This part holds a wiper motor's worm gear and ties motor, frame and body mount together. Datum: the point on the output shaft's axis straight above the frame tube's axis, which runs 40.5 lower; front is the crank's side.

- Output: bush 16 x 25 mm, from 12.5 behind to 12.5 in front. O-ring 12 x 1.5 before it, in a 14.5 bore that ends 15 in front. Crank from 18.5 in front.
- Wheel: 62.5 across, from 9 to 19 behind; hub to 22.5 behind.
- Worm shaft: parallel to the tube, 34.24 above, 14 behind. Bushes 9 x 5 and 14 x 10, starting 27.3 left and 26 right.
- Motor can: flange 56 right, bore 56, two M4 screws on a 37 radius, one 48 degrees from upright toward the front, one opposite. Brush card 52.2 across, 46 right, with two M3 screws 22.5 in front of and behind the worm's axis.
- Frame: flat seat 35.5 below, two M6 screws 87 apart.
- Rubber mount spool: bore 9, 21 high, starting 64 above, 38 right, 14 behind.
- Motor leads: sleeve 6 x 8, starting 31.2 right, 50.24 above, 21 behind.
- Cover: on a sponge gasket on the rim, 26 behind; its six clips catch 14 behind.
- Loads: 18 N m at the output, with 600 N sideways 49.5 in front; 600 N worm thrust pulling on the can.
- Splashed; 200,000 a year.

So many seats in fixed relation call for one casting: A380, die cast, then machined only at bores, register, flange face and threads. It stays bare, since surface dulling does no harm here.

The die parts at the worm's axis. One slide forms the motor's end. There the bores grow toward the can, from 9 to 14 to the brush chamber, so the tools reach all of them from that side. A register 55.8 across and 7 long centres the can. A second slide forms the soles.

The case wall is about 2.5 thick. Ribs run from the output tower to the case, because the crank's load enters there. Two feet spread to 106 overall put the screws 87 apart, so the 18 N m alone loads each with 18 / 0.087 = 207 N. M6 nuts drop into open pockets, which saves tapping.

An M5 thread at the blind end takes a screw that sets the armature's end play. A headed peg holds the mount spool, and lugs round the rim take a clipped cover.

CAD program (FreeCAD, mm):

```python
"""Gear housing. The origin is the datum; x points right, y up and z to the front."""

import math
import FreeCAD as App
import Part
from FreeCAD import Vector

DRAFT = 1
MOULDED_FIT = 0.1
TUBE_Y = -40.5
SEAT_H = 10
BUSH_D = 16
OUTPUT_BUSH_L = 25
GLAND_D = 14.5
GLAND_L = 2.5
LEAD_IN = 20
SHIM_T = 0.5
MODULE = 1
TEETH = 60
WORM_D = 8
HELIX = math.degrees(math.asin(MODULE / WORM_D))
LEAD = math.pi * MODULE / math.cos(math.radians(HELIX))
WHEEL_R = TEETH * LEAD / (2 * math.pi)
WORM_Y, WORM_Z = WHEEL_R + WORM_D / 2, -14  # the worm's axis, where the die parts
HUB_Z = (-22.5, -13)
CASE_R, CASE_WALL, RIM_Z, FLOOR_Z, FACE_Z, RIB_Z = 35, 2.6, -26, -7.5, -5, 2
PAD_X, PAD_Y, TROUGH_Y, NOSE_X = 35, 58, 44, -37
TOWER_R, TOWER_Z = 11.5, (HUB_Z[1] + SHIM_T, 15)
FOOT_X, FOOT_T, FOOT_FRONT, BOLT_X, BOLT_HOLE = 53, 5, 12, 43.5, 6.6
SOLE_Y = TUBE_Y + SEAT_H / 2
TIP_ROOM = 9  # above a nut's seat, so that the longest motor screw clamps before its tip lands
SPARE_BOSS = (12.8, -17.5)
RIBS = [((6, 6.5), (23, 30), 2.6), ((8, 0.5), (47, 11), 2.6), ((21.5, 5), (21.5, 26), 1.6), ((10, 11.5), (22, 6), 1.6),
        ((21.5, 27), (36, 18), 1.6), ((-8, 4), (-29.3, 16.5), 2), ((0, 9), (0, 40), 2)]  # from, to, width
RIB_NODES = [(20.3, 5.4), (20.6, 24)]  # fill the sharp corners between ribs
BELL_R, BELL_BORE, BELL_FLOOR, FLANGE_R, FLANGE_X = 29, 26.5, 38.2, 33, 56
EAR_R, EAR_ANGLE, EAR_T, REGISTER_L = 37, 48, 6.3, 7  # the can's two screws
PEG_X, PEG_D, PEG_HEAD, PEG_FOOT, SPOOL_Y = 38, 9, (11, 3), 9, 64
SPOOL = [(28, 6), (20, 8), (26, 7)]  # diameter and height of foot, neck and top
CLIP_ANGLES = (164, 240, 300, 352)
TOP_CLIPS = [(22, PAD_Y), (-12, TROUGH_Y)]  # the second holds the cover's corner down at the worm's trough
WIRE_HOLE = (16, -7)
BAY_Y = 42
CAN_R = 31
CAN_T = 3
REGISTER_R = CAN_R - CAN_T - MOULDED_FIT
TIP_BUSH, ROTOR_BUSH = (5, 9, 5), (10, 14, 10)  # sold oversize for reamed H7 seats
TIP_BUSH_X, MID_BUSH_X = -27.3, 26
THRUST_SCREW = (5, 8)
THRUST_X = NOSE_X + THRUST_SCREW[1]
HOLDER_X = 46
HOLDER_SCREW_R = 22.5
ORIGIN, X_AXIS, Z_AXIS = Vector(0, 0, 0), Vector(1, 0, 0), Vector(0, 0, 1)
MOTOR = App.Placement(Vector(0, WORM_Y, WORM_Z), App.Rotation(Vector(1, 1, 1), 120))  # x turns to y, y to z and z to x
CLIPS = [*(App.Placement(ORIGIN, App.Rotation(Z_AXIS, a)) * App.Placement(Vector(CASE_R, 0, 0), App.Rotation()) for a in CLIP_ANGLES),
         *(App.Placement(Vector(*at, 0), App.Rotation(Z_AXIS, 90)) for at in TOP_CLIPS)]


def polar(r, angle):
    return r * math.cos(math.radians(angle)), r * math.sin(math.radians(angle))


EARS = [polar(EAR_R, EAR_ANGLE + turn) for turn in (0, 180)]


def place(body, placement):
    body = body.copy()
    body.Placement = placement * body.Placement
    return body


def corners(points):
    """For each corner of a polygon its point, or the start, middle and end of its rounding."""
    turns = []
    for before, (x, y, *r), after in zip([points[-1], *points], points, [*points[1:], points[0]]):
        at = Vector(x, y, 0)
        if r:
            a, b = ((Vector(p[0], p[1], 0) - at).normalize() for p in (before, after))
            half = a.getAngle(b) / 2
            reach = r[0] / math.tan(half)
            turns.append([at + a * reach, at + (a + b).normalize() * (r[0] / math.sin(half) - r[0]), at + b * reach])
        else:
            turns.append([at])
    return turns


def draw(at, turns):
    """The edges from a point along the given corners."""
    edges = []
    for start, *arc in turns:
        edges.append(Part.makeLine(at, start))
        at = start
        if arc:
            edges.append(Part.Arc(start, *arc).toShape())
            at = arc[-1]
    return edges


def outline(points):
    """A polygon; a third number rounds that corner."""
    turns = corners(points)
    return draw(turns[-1][-1], turns)


def shrink(points, inset):
    """The polygon with its sides moved inwards and its roundings kept concentric."""
    ats = [Vector(p[0], p[1], 0) for p in points]
    following = [*ats[1:], ats[0]]
    way = math.copysign(1, sum(a.x * b.y - a.y * b.x for a, b in zip(ats, following)))
    moved = []
    for before, at, after, p in zip([ats[-1], *ats], ats, following, points):
        u, v = (at - before).normalize(), (after - at).normalize()
        to = at + Vector(-u.y - v.y, u.x + v.x, 0) * (way * inset / (1 + u.dot(v)))
        change = math.copysign(inset, way * (u.x * v.y - u.y * v.x))
        moved.append((to.x, to.y, *(r - change for r in p[2:])))
    return moved


def both_sides(points):
    return [*points, *((-p[0], *p[1:]) for p in reversed(points))]


def rectangle(x0, x1, y0, y1, r=0):
    return [(*p, r) if r else p for p in ((x0, y0), (x1, y0), (x1, y1), (x0, y1))]


def turned(points):
    """An outline of (radius, z), revolved about z."""
    face = Part.Face(Part.Wire(outline(points))).rotated(ORIGIN, X_AXIS, 90)
    return face.revolve(ORIGIN, Z_AXIS, 360)


def narrowing(z0, z1, angle):
    return abs(z1 - z0) * math.tan(math.radians(angle))


def frustum(near, far, z0, z1, blend=0):
    """The solid between an outline at z0 and its inset at z1, rounded at its far end."""
    near = [edge.translated(Vector(0, 0, z0)) for edge in near]
    far = [edge.translated(Vector(0, 0, z1)) for edge in far]
    faces = [Part.Face(Part.Wire(near)), Part.Face(Part.Wire(far))]
    for a, b in zip(near, far):
        p, q = a.valueAt(a.FirstParameter), b.valueAt(b.FirstParameter)
        if isinstance(a.Curve, Part.Circle):
            sweep = math.degrees(a.LastParameter - a.FirstParameter)
            faces.append(Part.makeLine(p, q).revolve(a.Curve.Center, a.Curve.Axis, sweep))
        else:
            ends = [a.valueAt(a.LastParameter), b.valueAt(b.LastParameter)]
            faces.append(Part.Face(Part.makePolygon([p, *ends, q, p])))
    shell = Part.makeShell(faces)
    if shell.Volume < 0:  # its faces point inwards
        shell.reverse()
    body = Part.makeSolid(shell)
    if blend:
        end = min(body.Faces, key=lambda face: abs(face.CenterOfMass.z - z1))
        body = Part.makeSolid(body.makeFillet(blend, end.Edges))
    return body


def prism(points, z0, z1, angle=0, blend=0):
    """An outline at z0, extruded to z1, narrowing by the draft angle and rounded at its far end."""
    return frustum(outline(points), outline(shrink(points, narrowing(z0, z1, angle))), z0, z1, blend)


def gland_core(mouth, way):
    """An O-ring's seat before it is reamed, with its finished lead-in."""
    wide, r = GLAND_D / 2 + 0.35, GLAND_D / 2 - 0.25
    profile = [(0, 0), (wide, 0), (r, (wide - r) / math.tan(math.radians(LEAD_IN))), (r - 0.05, GLAND_L), (0, GLAND_L)]
    return turned([(x, mouth + way * z) for x, z in profile])


SPOOL_H = sum(h for _, h in SPOOL)


def case_plan(inset=0, side=None):
    """Outline of the gear case: the wheel's circle, the worm's trough and the pad beside the motor."""
    r, left = CASE_R - inset, -25 + inset
    side = side or [(r, 0), (r, PAD_Y - inset, 5 - inset)]
    shift = inset * math.tan(math.atan2(PAD_Y - TROUGH_Y, 12) / 2)
    hollow = Vector(-30, math.sqrt((CASE_R + 5) ** 2 - 30 ** 2), 0)  # centre of the rounding between trough and circle
    turns = corners([*side, (12 + shift, PAD_Y - inset, 5 - inset), (shift, TROUGH_Y - inset, 5 + inset),
                     (left, TROUGH_Y - inset, 5 - inset), (left, hollow.y)])
    first, last = turns[0][0], turns[-1][0]
    end = hollow * (r / (CASE_R + 5))
    middle = hollow + ((last - hollow) + (end - hollow)).normalize() * (5 + inset)
    return [
        *draw(first, turns[1:]),
        Part.Arc(last, middle, end).toShape(),
        Part.Arc(end, Vector(0, -r, 0), first).toShape(),
    ]


def case_prism(inset, z0, z1, angle, blend=0):
    """The case's outline at z0, narrowing to z1."""
    return frustum(case_plan(inset), case_plan(inset + narrowing(z0, z1, angle)), z0, z1, blend)


def case_block(z1):
    """The solid case from the worm's axis to z1, with its side 2 mm further out beside the motor."""
    side = [(PAD_X - 2, -8), (PAD_X + 2, 8), (PAD_X + 2, PAD_Y, 5), (15, PAD_Y), (15, -8)]
    angle = 62  # the main block ends on this radius, inside the side block
    near, far = (
        case_plan(inset, [polar(CASE_R - inset, angle), polar((PAD_Y - inset) / math.sin(math.radians(angle)), angle)])
        for inset in (0, narrowing(WORM_Z, z1, DRAFT))
    )
    return frustum(near, far, WORM_Z, z1).fuse(prism(side, WORM_Z, z1, DRAFT))


def flange_block(radius, height):
    """The can's flange, with a corner for each screw."""
    x, y = EARS[0][0] + 6, EARS[0][1] + 5.5
    t = 2 * radius * (radius - x) / ((radius - x) ** 2 + y ** 2)
    u, v = radius - (radius - x) * t, y * t  # where the corner's side leaves the circle
    top, bottom = Vector(0, radius, 0), Vector(0, -radius, 0)
    wire = Part.Wire([
        Part.makeLine(top, Vector(x, y, 0)),
        Part.makeLine(Vector(x, y, 0), Vector(u, v, 0)),
        Part.Arc(Vector(u, v, 0), Vector(*polar(radius, -45), 0), bottom).toShape(),
        Part.makeLine(bottom, Vector(-x, -y, 0)),
        Part.makeLine(Vector(-x, -y, 0), Vector(-u, -v, 0)),
        Part.Arc(Vector(-u, -v, 0), Vector(*polar(radius, 135), 0), top).toShape(),
    ])
    block = Part.Face(wire).extrude(Vector(0, 0, height))
    edges = sorted(block.Edges, key=lambda edge: edge.CenterOfMass.x + edge.CenterOfMass.y)
    return block.makeFillet(5.5, [edges[0], edges[-1]])


def feet():
    """The bracket that stands on the tube, with its pockets."""
    seat = SOLE_Y + FOOT_T
    arch = both_sides([(4, -2.5), (FOOT_X, -19.5, 4), (FOOT_X, SOLE_Y - 2), (26, SOLE_Y - 2), (26, seat, 1), (22.5, -25, 1.5)])
    bracket = prism(arch, WORM_Z, FOOT_FRONT, DRAFT)
    bracket = bracket.cut(Part.makeBox(120, 10, 60, Vector(-60, SOLE_Y - 10, -30)))
    hollow = both_sides([(4, -5.2), (35, -16.2, 2), (35, seat, 2), (28.7, seat, 2), (24.2, -22.5, 2)])
    bracket = bracket.cut(prism(hollow, FOOT_FRONT, WORM_Z + 2.5, 2, blend=0.8))
    for x in (-BOLT_X, BOLT_X):  # pockets for M6 nuts, and room for the screws' tips
        bracket = (
            bracket
            .cut(prism(rectangle(x - 5.3, x + 5.3, seat - 0.15, seat + 5.6, 0.5), FOOT_FRONT, -6, 0.6))
            .cut(prism(rectangle(x - 3.6, x + 3.6, seat + 1, seat + TIP_ROOM, 1), FOOT_FRONT, WORM_Z + 2.5, DRAFT))
            .cut(Part.makeCylinder(BOLT_HOLE / 2, FOOT_T + 1, Vector(x, SOLE_Y, 0), Vector(0, 1, 0)))
        )
    for x in (-SPARE_BOSS[0], 0, SPARE_BOSS[0]):
        bracket = bracket.fuse(prism(rectangle(x - 1.2, x + 1.2, -24, -7.5), FLOOR_Z, FOOT_FRONT, DRAFT))
    boss = turned([(0, FLOOR_Z), (5.5, FLOOR_Z), (5, FOOT_FRONT), (0, FOOT_FRONT)])
    bore = turned([(0, FACE_Z), (2.5, FACE_Z), (3, FOOT_FRONT), (0, FOOT_FRONT)])
    for x in (-SPARE_BOSS[0], SPARE_BOSS[0]):
        at = Vector(x, SPARE_BOSS[1], 0)
        bracket = (
            bracket
            .fuse(prism(rectangle(x - 4.4, x + 4.4, -24, SPARE_BOSS[1]), FLOOR_Z, FOOT_FRONT, DRAFT))
            .fuse(boss.translated(at))
            .cut(bore.translated(at))
        )
    return bracket


def bell(stock):
    """The motor's end of the housing, about the motor's axis: brush chamber, flange, ears and register."""
    face = FLANGE_X + stock
    x, back = EARS[0][0], FLANGE_X - EAR_T - 0.5  # an ear, which slopes into the flange
    ear = [(x - 13, FLANGE_X + 4), (x - 13, FLANGE_X - 1), (x - 4, back, 1.5), (x + 5, back, 1.5), (x + 5, FLANGE_X + 4)]
    ear = prism(ear, 0, -35, DRAFT).rotated(ORIGIN, X_AXIS, 90)
    tip = FLANGE_X + REGISTER_L
    return (
        turned([(0, FLANGE_X - 5), (50, FLANGE_X - 2.3), (50, face), (0, face)])
        .fuse(ear)
        .fuse(ear.rotated(ORIGIN, Z_AXIS, 180))
        .common(flange_block(FLANGE_R, face))
        .fuse(turned([(0, PAD_X), (BELL_R, PAD_X + 1.2, 3), (BELL_R + 0.5, FLANGE_X),
                      (REGISTER_R + stock + 0.2, FLANGE_X), (REGISTER_R + stock, tip), (0, tip)]))
    )


def bell_room():
    """What the slide forms: brush chamber with two bosses, the wires' hole and the cored bores for the armature's bushes."""
    tip, mid, small = FLANGE_X + REGISTER_L, ROTOR_BUSH[1] / 2, TIP_BUSH[1] / 2
    room = turned([(0, THRUST_X - 0.5), (small - 0.45, THRUST_X - 0.5), (small - 0.25, -20), (5.8, MID_BUSH_X - 6), (5.9, MID_BUSH_X - 1),
                   (mid - 0.5, MID_BUSH_X - 1), (mid - 0.25, BELL_FLOOR), (BELL_BORE - 0.3, BELL_FLOOR, 1.5), (BELL_BORE + 0.2, tip), (0, tip)])
    boss = prism(rectangle(-4.7, 12, -4.7, 4.7, 4.5), BELL_FLOOR, HOLDER_X, 3).translated(Vector(HOLDER_SCREW_R, 0, 0))
    for angle in (90, 270):
        room = room.cut(boss.rotated(ORIGIN, Z_AXIS, angle))
    wires = turned([(0, PAD_X - 4), (2.75, PAD_X - 4), (2.95, BELL_FLOOR + 1), (0, BELL_FLOOR + 1)])
    return room.fuse(wires.translated(Vector(*WIRE_HOLE, 0)))


def tower_core():
    """The pin that cores the output bush's seat, from the wheel's side."""
    end = TOWER_Z[0] + OUTPUT_BUSH_L
    return turned([(0, TOWER_Z[0]), (BUSH_D / 2 - 0.3, TOWER_Z[0]), (BUSH_D / 2 - 1, end), (0, end)])


STOCK = 0.4


def rib_webs():
    node = turned([(0, FLOOR_Z), (2.8, FLOOR_Z), (2.3, FOOT_FRONT), (0, FOOT_FRONT)])
    webs = node.translated(Vector(*RIB_NODES[0], 0)).fuse(node.translated(Vector(*RIB_NODES[1], 0)))
    for (x0, y0), (x1, y1), width in RIBS:
        rib = prism(rectangle(0, math.dist((x0, y0), (x1, y1)), -width / 2 - 0.2, width / 2 + 0.2), FLOOR_Z, FOOT_FRONT, DRAFT)
        angle = math.degrees(math.atan2(y1 - y0, x1 - x0))
        webs = webs.fuse(place(rib, App.Placement(Vector(x0, y0, 0), App.Rotation(Z_AXIS, angle))))
    return webs.common(turned([(0, FLOOR_Z), (50, FLOOR_Z), (50, RIB_Z), (CASE_R - 3, RIB_Z), (TOWER_R + 3, FOOT_FRONT - 1), (0, FOOT_FRONT - 1)]))


def housing_casting():
    head, neck = PEG_HEAD[0] / 2, SPOOL_H - PEG_HEAD[1]
    peg = turned([(0, -PEG_FOOT), (PEG_D / 2, -PEG_FOOT), (PEG_D / 2, -2), (7, -1.7), (7, 0), (PEG_D / 2, 0), (PEG_D / 2, neck), (head, neck),
                  (head, neck + 1), (PEG_D / 2 - 0.5, SPOOL_H), (0, SPOOL_H + 0.3)])
    thrust_r, thrust_h = TOWER_R - 1, FLOOR_Z - TOWER_Z[0]
    housing = (
        case_block(RIB_Z + 0.5)
        .cut(case_prism(2.2, RIB_Z + 0.5, FACE_Z, 2, blend=1))
        .cut(prism(rectangle(-FOOT_X, FOOT_X, SOLE_Y, -20), FACE_Z, FOOT_FRONT))  # no rim under the arch
        .fuse(case_block(RIM_Z))
        .fuse(prism(rectangle(13, 30, 43.5, 53.5, 4.9), FACE_Z, FACE_Z + 0.6, 10))  # oblong pad
        .fuse(feet())
        .fuse(rib_webs())
        .fuse(turned([(0, FLOOR_Z), (TOWER_R, FLOOR_Z), (TOWER_R - 0.5, TOWER_Z[1]), (0, TOWER_Z[1])]))
        .fuse(place(bell(STOCK), MOTOR))
        .fuse(place(turned([(0, NOSE_X), (8, NOSE_X + 0.6, 1.5), (8, -22), (0, -22)]), MOTOR))  # blind end of the worm's trough
        .fuse(prism([(NOSE_X + 1, 30), (NOSE_X + 1, 23), (-27, 18), (-24, 30)], WORM_Z, WORM_Z + 2.5, 3))  # web under it
        .fuse(prism(rectangle(PEG_X - 1.3, PEG_X + 1.3, PAD_Y - 2, SPOOL_Y), WORM_Z, WORM_Z + 11, DRAFT))  # rib under the spool
        .fuse(place(peg, App.Placement(Vector(PEG_X, SPOOL_Y, WORM_Z), App.Rotation(X_AXIS, -90))))
        .cut(case_prism(CASE_WALL, RIM_Z, FLOOR_Z, 1.5, blend=1))
        .fuse(prism(rectangle(MID_BUSH_X - 3, PAD_X - 1, WORM_Y - 9.7, WORM_Y + 9.7, 2), FLOOR_Z, WORM_Z - 9.5, DRAFT))  # block for the middle bush
        .fuse(prism(rectangle(MID_BUSH_X - 3, PAD_X + 2, WORM_Y - 6, WORM_Y + 6, 2), FLOOR_Z, FACE_Z + 0.8, 3))
        .fuse(prism(rectangle(-1, MID_BUSH_X - 1, BAY_Y - 0.5, BAY_Y + 1.5), FLOOR_Z, WORM_Z - 9.5, DRAFT))  # walls off the leads' bay
        .fuse(Part.makeCone(thrust_r, thrust_r - narrowing(FLOOR_Z, TOWER_Z[0], 3), thrust_h,
                            Vector(0, 0, FLOOR_Z), Vector(0, 0, -1)))  # thrust face for the wheel
    )
    lug = [(-1, WORM_Z), (1, WORM_Z), (1, WORM_Z - 0.6), (-0.5, WORM_Z - 4.5), (-1, WORM_Z - 4.5)]
    lug = prism(lug, -2.5, 2.5).rotated(ORIGIN, X_AXIS, 90)
    for clip in CLIPS:  # lugs for the cover's clips
        housing = housing.fuse(place(lug, clip))
    return (
        housing
        .cut(place(bell_room(), MOTOR))
        .cut(tower_core())
        .cut(gland_core(TOWER_Z[1], -1))
    )


HOLDER_TAP, HOLDER_DRILL = 7, 8.3  # depths of the brush holder's two M3 holes

tip, r = FLANGE_X + REGISTER_L, REGISTER_R
back = Vector(0, 0, -1)
cuts = turned([(r, FLANGE_X), (50, FLANGE_X), (50, tip), (r, tip)])
for (_, outer, length), x in ((TIP_BUSH, TIP_BUSH_X), (ROTOR_BUSH, MID_BUSH_X)):
    cuts = cuts.fuse(Part.makeCylinder(outer / 2, length + 3, Vector(0, 0, x)))
cuts = cuts.fuse(Part.makeCylinder(THRUST_SCREW[0] / 2, THRUST_SCREW[1], Vector(0, 0, NOSE_X)))  # M5
for ear in EARS:
    cuts = cuts.fuse(Part.makeCylinder(2, EAR_T + 1, Vector(*ear, FLANGE_X), back))  # M4
for y in (HOLDER_SCREW_R, -HOLDER_SCREW_R):
    holder = Vector(0, y, HOLDER_X)
    cuts = cuts.fuse(Part.makeCylinder(1.5, HOLDER_TAP, holder, back))  # M3
    cuts = cuts.fuse(Part.makeCylinder(1.25, HOLDER_DRILL, holder, back))

housing = (
    housing_casting()
    .cut(Part.makeCylinder(GLAND_D / 2, 2 * TOWER_Z[1], Vector(0, 0, -TOWER_Z[1])))
    .cut(Part.makeCylinder(BUSH_D / 2, OUTPUT_BUSH_L, Vector(0, 0, TOWER_Z[0])))  # the bush stops at a shoulder
    .cut(place(cuts, MOTOR))
)

result = housing.removeSplitter()
Part.show(result)
```
